A hydraulic damper brakes the knee of a prosthetic leg. This part is the running surface for its piston, inside an aluminium body. z is measured from the shoulder in the body on which the part stands.

- Body bore: 30.4 mm. Below the shoulder it narrows to 26 mm.
- Piston: 26 mm, with a PTFE seal and guide band. Its top face moves between z 71.5 and z 33.
- Oil under the piston reaches 180 bar. It must not escape past the lower end.
- Low-pressure oil enters through two 4 mm ports in the body's wall, both centred at z 7.2. It must reach the room above the piston at every position, also with the piston at the top.
- The gland above has a nose of 26.54 mm, from z 75.5 up to its shoulder at z 79.
- The seal is fitted from above and must not be cut.
- Life: millions of strokes. Quantity: 300 a year.

Millions of strokes would wear a bare aluminium bore, so I turn a sleeve from 420 steel, harden it to 45 HRC and hone it to 26 mm.

Outside it is 28.4 mm, which leaves a 1 mm gap in the body as the way up for the low-pressure oil. The wall is 1.2 mm, and 180 bar gives 18 MPa x 13 / 1.2 = 195 MPa of hoop stress. Only the foot touches the body. It is ground 0.08 mm over the 30.4 mm bore and shrunk in, which seals the lower end. It is 5 mm high, so it stops just below the oil ports.

Four 3 mm holes at z 73.7 let the oil in above the piston's highest place. The bore opens to 26.6 mm there, so the seal slides past their edges untouched, and the gland's nose fits the same mouth.

The model, in FreeCAD:

```python
"""Liner."""

import FreeCAD as App
import Part
from FreeCAD import Vector

AHEAD = Vector(1, 0, 0)
UP = Vector(0, 0, 1)
BORE_D = 26
LINER_D = 28.4
JACKET_D = 30.4
LINER_Z = 3
LINER_FOOT = 5
GLAND_Z = 82
LINER_GRIP = 0.08
ROD_Z = 74.5


def turned(outside, inside):
    """Revolves a section given as its outside and its bore, both as r, z from the bottom up."""
    points = [Vector(r, 0, z) for r, z in [*outside, *reversed(inside)]]
    face = Part.Face(Part.makePolygon(points + points[:1]))
    return face.revolve(Vector(0, 0, 0), UP, 360)


LINER_L = GLAND_Z - LINER_Z
LINER_FOOT_R = (JACKET_D + LINER_GRIP) / 2
BEVEL = 0.4
LINER = [(LINER_FOOT_R - BEVEL, 0), (LINER_FOOT_R, BEVEL), (LINER_FOOT_R, LINER_FOOT), (LINER_D / 2, LINER_FOOT), (LINER_D / 2, LINER_L)]
LINER_MOUTH_D, LINER_MOUTH_Z = BORE_D + 0.6, ROD_Z + 0.5 - LINER_Z  # the ports open into a wider mouth, so that the piston's seal passes them untouched
LINER_BORE = [(BORE_D / 2, 0), (BORE_D / 2, LINER_MOUTH_Z - 1.2), (LINER_MOUTH_D / 2, LINER_MOUTH_Z), (LINER_MOUTH_D / 2, LINER_L)]
PORT_D = 3
PORT_DEPTH = 3
PORT_RUN_IN = 1  # each port's cutter starts clear of the outside

port = Part.makeCylinder(
    PORT_D / 2,
    PORT_DEPTH + PORT_RUN_IN,
    Vector(LINER_D / 2 + PORT_RUN_IN, 0, ROD_Z + 2.2 - LINER_Z),
    -AHEAD,
)
LINER_PORTS = [port.rotated(Vector(0, 0, 0), UP, a) for a in range(0, 360, 90)]

part = turned(LINER, LINER_BORE)
part = part.cut(LINER_PORTS)

result = part
Part.show(result)
```
